This part closes a refrigerator's foam space underneath and in front of the compressor recess. No foam may lie bare towards the compressor.

Datums: cabinet centre, front face, floor. The side skins' inner faces are at ±297.9 mm and the front rail's back is at 0.6 mm. The recess begins 380 mm back and is 300 mm high; there the back sheet takes over.

Two base rails lie below, from 229 to 295 mm on each side, with their tops 25 mm above the floor. Their front ends turn up within the first 10.6 mm. Foot nuts 14.8 mm wide stand up from them at ±242 mm, 60 mm back. The rails are fitted from below, after the skin.

Two 4.76 mm tubes, already in place, point straight back at 160 and 245 mm right of centre, 72 mm high. Slid on from the rear and backed by a fixture during foaming, it is never seen. 3,000 a year.

The skin has to separate foam from the compressor's recess, but carries little, because the fixture backs it during foaming and the hardened foam afterwards. Galvanised sheet of 0.4 mm is enough, at 0.39 m² x 0.4 mm x 7,850 kg/m³ = 1.2 kg. Out of sight, the zinc needs no paint.

It is cut flat and bent once. The floor part lies on the base rails and runs back to 380 mm; the upright then rises to 300.4 mm, where it meets the back sheet. The full width of 595.8 mm reaches both side skins.

Notches at the front corners, reaching 11 mm back, clear the turned-up ends of the base rails. They run on past the rails to the side skins and leave a hole of 2.9 x 10.4 mm at each corner. It lies 5 mm up the gap between rail and side skin, where tape can't reach, so a strip of soft foam 5 mm thick and 11 mm wide fills it. The strip is stuck to the outer side of each turned-up end, from the rail's underside up over the bend, before the side skins go on and squeeze it to 2.9 mm. Two 16 mm holes clear the foot nuts.

The tubes pass through round 6 mm holes in the upright. They can be closed holes, because the skin slides forward over the tube ends, but the 0.6 mm gap around each tube would leave a ring of foam bare towards the compressor. Aluminium tape, lapped round each tube and onto the skin, therefore closes both rings from the recess side before foaming.

CAD program (CadQuery, mm):

```python
"""Floor skin."""

import cadquery as cq

SIDES = (-1, 1)
WIDTH = 597
DEPTH = 580
BASE_Z = 20
SKIN = 0.6
SKIN_R = 1.2
HALF = WIDTH / 2
INNER = HALF - SKIN
BACK_T = 0.4  # back and floor skins
RECESS_Y, RECESS_Z = 380, 300  # compressor recess
HEAVY = 5
BASE_X, BASE_W = 262, 66
FLOOR_Z = BASE_Z + HEAVY
FOOT_X = 242
FOOT_Y = 60
LOOP_Z = (72, 1801)
TAIL_X = (160, 245)

# Bent sheet: SKIN_R is the inside radius
outer_r = SKIN_R + BACK_T
top = RECESS_Z + BACK_T
skin = (
    cq.Workplane("YZ")
    .moveTo(SKIN, FLOOR_Z)
    .lineTo(RECESS_Y - outer_r, FLOOR_Z)
    .tangentArcPoint((outer_r, outer_r))
    .lineTo(RECESS_Y, top)
    .lineTo(RECESS_Y - BACK_T, top)
    .lineTo(RECESS_Y - BACK_T, FLOOR_Z + outer_r)
    .tangentArcPoint((-SKIN_R, -SKIN_R))
    .lineTo(SKIN, FLOOR_Z + BACK_T)
    .close()
    .extrude(INNER, both=True)
)

# Front corner notches; soft foam strips fill them beside the rails
notch_x = BASE_X - BASE_W / 2 - 0.5
notch_y = 2 * HEAVY + 1
notches = (
    cq.Workplane("XY")
    .pushPoints([(s * (notch_x + HALF) / 2, notch_y / 2) for s in SIDES])
    .rect(HALF - notch_x, notch_y)
    .extrude(50)
)

# Holes from front to rear at places (x, z); aluminium tape closes the rings round the tubes
bores = (
    cq.Workplane("XZ")
    .pushPoints([(x, LOOP_Z[0]) for x in TAIL_X])
    .circle(6 / 2)
    .extrude(-DEPTH)
)

# Foot holes through the floor
feet = (
    cq.Workplane("XY", origin=(0, 0, FLOOR_Z))
    .pushPoints([(s * FOOT_X, FOOT_Y) for s in SIDES])
    .circle(16 / 2)
    .extrude(BACK_T)
)

result = skin.cut(notches).cut(bores).cut(feet)
```
